Design the rear right arm of a folding quadcopter: it carries a motor and a geared rotor on a hinge. Datum: the rotor's axis at the arm's top, x outward, z up, mm.
- Hinge: 4 mm post at x -71, with 11.5 of height from z -5.5 up. Stops touch the arm's sides 4.2 to 7.3 from that axis when open, 5 to 9.5 when folded.
- Detent: a sprung nose, 0.5 radius and 40° half angle, points outward, its free tip 4.62 from the hinge axis. It must hold the arm open, 33° behind abeam, and folded, 117° forward.
- Motor: can 7 x 16.5 along the arm, front face at x -9.4, axis at z -5.25. It runs warm.
- Gears: a crown gear on the rotor's axis, 16 across from z -8.15 up to its teeth's tips at -6.7, with a 3.2 mm hub up to -1.9; a pinion on the motor's shaft, from x -9.1 to -5.75, with a 4 mm flange.
- Upper bush: 3 mm, flange seated at z -1.4. A cover below holds the second bush, which must line up. Four 1.4 mm screws hold the cover: two from below at x -31 and -49, two from above at x 9.8, y ±5.1.
- Two 0.7 mm leads leave upward beside the hinge.

A sideways knock at the rotor may reach 15 N. We build 200,000 a year.

A channel open below takes motor and gear from one side and leaves a plain mould, so the arm is an ABS moulding with 1 mm walls, 9.6 mm wide and 10.5 mm deep. A lid closes it.

A 15 N knock becomes at least 15 × 71 / 7.3 = 146 N where the open stop bears, so the side walls grow to about 2 mm there. The knuckle is a 6 mm tube, bored 4.15 mm from both ends, with chamfered mouths for setting it on the post.

Its two grooves are 0.4 mm shallower than the nose's free position, which keeps the finger loaded and the arm quiet.

Ribs cradle the can in a pocket 0.4 mm longer than it, since cans vary. Two 1.4 mm dowels beside the pinion locate the cover, and so the lower bush under the upper one. Six slots over the motor let heat out, and a 1.9 mm hole by the hinge passes the leads.

CAD program (build123d, mm):

```python
"""Rear right arm."""

import functools
import math
from build123d import *

WALL = 1.0
DRAFT = 0.6
GATE_ROOM = 0.6
SMALL_PILOT = 1.1
SMALL_CLEAR = 1.6
SMALL_WELL = 3.0
SMALL_BOSS = 3.0
FRONT = dict(hinge=(18.5, -38.7), length=73, angle=-28, fold=110, top=36.5, root=(-10.5, -1.5))
REAR = dict(hinge=(21.5, 34.3), length=71, angle=33, fold=-117, top=14.5, root=(-5.5, 0.8))
ARMS = {"front": FRONT, "rear": REAR}
ARM_W, ARM_H, ARM_DRAFT, ARM_BEVEL = 9.6, 10.5, 1, 1.4
POD_R, POD_BLEND, KNUCKLE_R = 9.5, 14, 5.6
RIM = [(7.3, -0.9), (7.3, 2), (8.2, 2), (9.1, 0.7), (9.15, -1.6), (8, -1.6)]
POD_WINDOWS, POD_WINDOW = 6, [(3.3, 0.8, 0.5), (6.5, 2.1, 0.9)]
VENT_X, VENT_Y, VENT_L, VENT_W = (-13.5, -18.7, -23.9), 1.7, 2.7, 1.2
LUG = [(2, 9.1, 0), (13.5, 7.3, 3)]
LUG_TOP = {"front": -5, "rear": -3.5}
LUG_WELL, LUG_WELL_DEPTH = (9.8, 5.1), 1.4
STEP_X, STEP_SKEW, STEP_RUN = -54, 40, 2.8  # the front arm's top steps down toward its root
RISE_X, UNDERCUT_X = (-58, -52), (-61, -54.5)  # the rear arm's root is raised above and cut away below
COVER_SCREWS = {"front": (-31, -60), "rear": (-31, -49)}
COVER_T = 1.1
COVER_WELL_H = 1.3
DOWEL_AT = (-8.6, 3.1)
DOWEL_D = 1.4
ROOT_WALL_X, ROOT_WALL_Y = (-67, -52), {"front": 2.9, "rear": 2.6}  # the walls are thicker where the stops bear on them
BORE_D = 4.15
KNUCKLE_TUBE = 6
KNUCKLE_L = 11.5
STUB_H = 5.5
LEAD_HOLE = 1.9
LEAD_HOLE_AT = 4.1
DETENT_PRELOAD = {"front": 0.37, "rear": 0.4}  # 14 to 18 mN m at the seat and 30 to 35 at the crest (0.5 N at the rotor), against the drive's 5
NOSE_R, NOSE_HALF, DETENT_AT = 0.5, {"front": 55, "rear": 40}, {"front": 4.72, "rear": 4.62}  # its tip's radius, half angle and distance from the hinge
LEG_HEAD = (9.9, 12.3, 5.2)
LEG_HEAD_Z = LUG_TOP["front"] - WALL - GATE_ROOM
MOTOR_D = 7
MOTOR_L = 16.5
MOTOR_X = -9.4
MOTOR_Z = -5.25
MOTOR_PLAY = 0.4  # along the can, whose length varies by 0.2; the pinion is long enough for it
CRADLE_X = (-9.9, -21.3)
PINION_FLANGE = (4, 0.8)
BUSH_SEAT = 2.97
BUSH_Z = (-8.95, -1.4)


def rounded_polygon(corners):
    """A face through (x, y, corner radius)."""
    with BuildSketch() as plan:
        Polygon(*[c[:2] for c in corners], align=None)
        for x, y, r in corners:
            if r > 0:
                fillet(plan.vertices().sort_by_distance((x, y, 0))[0], r)
    face = plan.face()
    return face if face.normal_at().Z > 0 else -face


def inset_corners(corners, inset):
    """The corners of an anticlockwise polygon, moved in by inset."""
    out = []
    for a, b, c in zip(corners[-1:] + corners, corners, corners[1:] + corners[:1]):
        u, v = Vector(b[0] - a[0], b[1] - a[1]).normalized(), Vector(c[0] - b[0], c[1] - b[1]).normalized()
        move = Vector(-u.Y - v.Y, u.X + v.X) * (inset / (1 + u.dot(v)))
        out.append((b[0] + move.X, b[1] + move.Y, b[2] and max(b[2] - math.copysign(inset, u.cross(v).Z * inset), 0.4)))
    return out


def slab(plan, root, tip, draft=DRAFT):
    """A plan drawn from height root to height tip, narrowing by the draft."""
    solid = Solid.extrude(Pos(0, 0, root) * plan, (0, 0, tip - root))
    walls = [face for face in solid.faces() if abs(face.normal_at().Z) < 0.5]
    return solid.draft(walls, Plane((0, 0, root), z_dir=(0, 0, tip - root)), draft) if draft else solid


def rib(x0, x1, y0, y1, root, tip, draft=DRAFT):
    return slab(rounded_polygon([(x0, y0, 0), (x1, y0, 0), (x1, y1, 0), (x0, y1, 0)]), root, tip, draft)


def peg(x, y, root, tip, d, draft=DRAFT):
    """A boss or a core pin: d across at its root."""
    h, base = abs(tip - root), Plane((x, y, root), x_dir=(0, 1, 0), z_dir=(0, 0, 1 if tip > root else -1))
    return Solid.make_cone(d / 2, d / 2 - h * math.tan(math.radians(draft)), h, base) if draft else Solid.make_cylinder(d / 2, h, base)


def lead_in(x, y, mouth, way, d, size=0.3):
    """The chamfer at the mouth of a hole that runs up (way 1) or down."""
    return Solid.make_cone(d / 2 + size, d / 2 - 0.1, size + 0.1, Plane((x, y, mouth), x_dir=(0, 1, 0), z_dir=(0, 0, way)))


def pilot(x, y, mouth, end, d):
    """The cored hole of a tapping screw, with its lead-in."""
    return peg(x, y, mouth, end, d) + lead_in(x, y, mouth, 1 if end > mouth else -1, d, 0.25)


def across(points, half, plane=Plane.YZ):
    """A side view drawn out to both sides."""
    face = Face(Wire.make_polygon([plane.from_local_coords((a, b, -half)) for a, b in points]))
    return Solid.extrude(face, plane.z_dir * 2 * half)


def wedge(kind, back, shallower=0.0):
    """The plan of a detent's nose or of its groove; x runs out from the hinge to back."""
    half = math.radians(NOSE_HALF[kind])
    apex = DETENT_AT[kind] + shallower + NOSE_R - NOSE_R / math.sin(half)
    return rounded_polygon([(apex, 0, NOSE_R), *[(back, s * (back - apex) * math.tan(half), 0) for s in (-1, 1)]])


def arm_plan(kind, inset=0.0):
    length = ARMS[kind]["length"]
    with BuildSketch() as plan:
        Rectangle(length, ARM_W - 2 * inset, align=(Align.MAX, Align.CENTER))
        Circle(POD_R - inset)
        with Locations((-length, 0)):
            Circle(KNUCKLE_R - 1.2 * inset)
        necks = [v for v in plan.vertices() if abs(v.Y) > 1]
        fillet([v for v in necks if v.X > -length / 2], POD_BLEND + inset)
        fillet([v for v in plan.vertices() if abs(v.Y) > 1 and -length < v.X < -length / 2], 3 + inset)
    return plan.face()


def lug_plan(inset=0.0):
    return rounded_polygon(inset_corners([(x, -y, r) for x, y, r in LUG] + LUG[::-1], inset))


def lug_seat(kind):
    """The height on which the heads of the pod's screws bear."""
    return LUG_TOP[kind] - LUG_WELL_DEPTH


def under_arm(kind, lift=0.0):
    """All that lies below the arm's lower edge, or below a line that much higher."""
    z, slant = ARMS[kind]["root"][0], 0.35 * lift
    edge = [(-120, z + lift), (UNDERCUT_X[0] + slant, z + lift), (UNDERCUT_X[1] + slant, -ARM_H + lift)] if z > -ARM_H else [(-120, z + lift)]
    return across(edge + [(60, -ARM_H + lift), (60, -60), (-120, -60)], 60, Plane.XZ)


@functools.cache
def arm_skin(kind, inset=0.0):
    """An arm as one solid; with an inset, the room inside."""
    root = ARMS[kind]["root"][1] - inset
    with BuildPart() as skin:
        add(slab(arm_plan(kind, inset), -ARM_H, -inset, ARM_DRAFT))
        chamfer(skin.edges().group_by(Axis.Z)[-1], ARM_BEVEL - 0.55 * inset)
        if kind == "front":
            ramp = across([(-40, root), (0, root), (2 * STEP_RUN, -root - 2 * inset), (-40, 5)], 30, Plane.XZ)
            add(Location((STEP_X + 0.25 * inset, 0, 0), (0, 0, -STEP_SKEW)) * ramp, mode=Mode.SUBTRACT)
        else:
            rise = across([(-90, root), (RISE_X[0], root), (RISE_X[1], -1.6 - inset), (RISE_X[1], -4), (-90, -4)], 30, Plane.XZ)
            add((slab(arm_plan(kind, inset), -ARM_H, 3, ARM_DRAFT) & rise).solids())
        with BuildPart() as lug:
            add(slab(lug_plan(inset), -ARM_H, LUG_TOP[kind] - inset, ARM_DRAFT))
            if not inset:
                fillet(lug.edges().group_by(Axis.Z)[-1], 0.5)
    return skin.solid()


def motor_room(play):
    """The can's room. A foam pad on the cover presses the can into the arm's cradles; those of the cover only catch it in a crash."""
    return Solid.make_cylinder(MOTOR_D / 2 + play, MOTOR_L + MOTOR_PLAY, Plane((MOTOR_X, 0, MOTOR_Z), x_dir=(0, 0, 1), z_dir=(-1, 0, 0)))


def dowel(side):
    """A pin on the bulkhead that enters the cover."""
    with BuildPart() as pin:
        add(peg(DOWEL_AT[0], side * DOWEL_AT[1], 0.1 - ARM_H, -0.5, DOWEL_D, -0.5))
        chamfer(pin.edges().sort_by(Axis.Z)[0], 0.3)
    return pin.solid()


def detent_ways(kind):
    """The knuckle's two frames that face the body's middle: when the arm is open, and when it is folded."""
    arm = ARMS[kind]
    return [Location((-arm["length"], 0, 0), (0, 0, 180 - arm["angle"] - fold)) for fold in (0, arm["fold"])]


@functools.cache
def left_arm(kind):
    length, (bottom, top), lid = ARMS[kind]["length"], ARMS[kind]["root"], -ARM_H + COVER_T
    seat, well, back, joint = lid + COVER_WELL_H, lug_seat(kind), MOTOR_X - MOTOR_L - MOTOR_PLAY, bottom + STUB_H
    slot = PINION_FLANGE[0] / 2 + 0.35
    with BuildPart() as arm:
        add(arm_skin(kind))
        with BuildSketch(Plane.XZ):
            Polygon(*RIM, align=None)
        revolve(axis=Axis.Z)
        add(arm_skin(kind, WALL), mode=Mode.SUBTRACT)
        # bush boss, the motor's bulkhead, cradles and bevelled end stop, dowels, knuckle tube and screw bosses
        inner = [peg(0, 0, -0.5, BUSH_Z[1], BUSH_SEAT + 1.8), rib(MOTOR_X - 0.05, MOTOR_X + 0.95, -8, 8, -0.5, lid),
                 *[rib(x - 0.55, x + 0.55, -8, 8, -0.5, MOTOR_Z) for x in CRADLE_X],
                 across([(back - 1.1, -0.5), (back, -0.5), (back - 0.03, -3), (back - 0.45, -3.5), (back - 1.06, -3.5)], 8, Plane.XZ),
                 *[dowel(s) for s in (1, -1)],
                 peg(-length, 0, bottom, 2, KNUCKLE_TUBE, -DRAFT), *[way * rib(2.5, KNUCKLE_R, -1.5, 1.5, bottom, 2, -DRAFT) for way in detent_ways(kind)],
                 *[peg(x, 0, seat, 0, SMALL_BOSS, -DRAFT) for x in COVER_SCREWS[kind]],
                 *[peg(LUG_WELL[0], s * LUG_WELL[1], well - 0.9, LUG_TOP[kind] - 0.5, SMALL_WELL + 1.6, -DRAFT) for s in (1, -1)]]
        if kind == "front":
            inner.append(rib(LEG_HEAD[0] - 1.3, LEG_HEAD[0] - 0.1, -3.3, 3.3, LUG_TOP[kind] - 0.5, lid + 0.1))
            inner += [rib(LEG_HEAD[0] - 0.5, LEG_HEAD[1] + 0.5, *sorted((s * 1.6, s * 3.2)), LUG_TOP[kind] - 0.5, LEG_HEAD_Z) for s in (1, -1)]
        inner += [rib(*ROOT_WALL_X, *sorted((s * ROOT_WALL_Y[kind], s * ARM_W)), lid + 0.1 if kind == "front" else -ARM_H, 1, -DRAFT) for s in (1, -1)]
        for feature in inner:
            add((feature & arm_skin(kind, WALL / 2)).solids())
        add(under_arm(kind), mode=Mode.SUBTRACT)
        add(peg(-length, 0, bottom + KNUCKLE_L, top - 0.5, KNUCKLE_TUBE - 0.05, -DRAFT))
        add([motor_room(0.02), rib(MOTOR_X - 0.1, MOTOR_X + 1.1, -slot, slot, lid, MOTOR_Z + slot), peg(0, 0, BUSH_Z[1], 1, BUSH_SEAT, 0), lead_in(0, 0, BUSH_Z[1], 1, BUSH_SEAT, 0.15),
             peg(-length + LEAD_HOLE_AT, 0, top - 1.5, top + 1, LEAD_HOLE, 0),
             *[way * slab(wedge(kind, KNUCKLE_R + 0.5, DETENT_PRELOAD[kind]), bottom - 0.1, 2, -DRAFT) for way in detent_ways(kind)]], mode=Mode.SUBTRACT)
        for end, way in ((bottom, 1), (bottom + KNUCKLE_L, -1)):
            add(peg(-length, 0, end, joint, BORE_D) + lead_in(-length, 0, end, way, BORE_D, 0.4), mode=Mode.SUBTRACT)
        for x in COVER_SCREWS[kind]:
            add(pilot(x, 0, seat, (top if x < STEP_X else 0) - 1.1 * WALL, SMALL_PILOT), mode=Mode.SUBTRACT)
        for s in (1, -1):
            add([peg(LUG_WELL[0], s * LUG_WELL[1], LUG_TOP[kind], well, SMALL_WELL), peg(LUG_WELL[0], s * LUG_WELL[1], well, well - 1, SMALL_CLEAR, 0)], mode=Mode.SUBTRACT)
        # vents over the motor, and windows between the pod's spokes
        with BuildSketch(Plane.XY.offset(-1.7)):
            with Locations(*[(x, s * VENT_Y) for x in VENT_X for s in (1, -1)]):
                RectangleRounded(VENT_L, VENT_W, 0.4)
        extrude(amount=2, mode=Mode.SUBTRACT)
        window = rounded_polygon([(x, -y, r) for x, y, r in POD_WINDOW] + POD_WINDOW[::-1])
        add([Rot(0, 0, 360 * (k + 0.5) / POD_WINDOWS) * slab(window, -WALL, 0, 0) for k in range(POD_WINDOWS)], mode=Mode.SUBTRACT)
    return arm.part


kind = "rear"

with BuildPart() as arm:
    add(left_arm(kind))
    mirror(about=Plane.XZ, mode=Mode.REPLACE)

result = arm.part
```
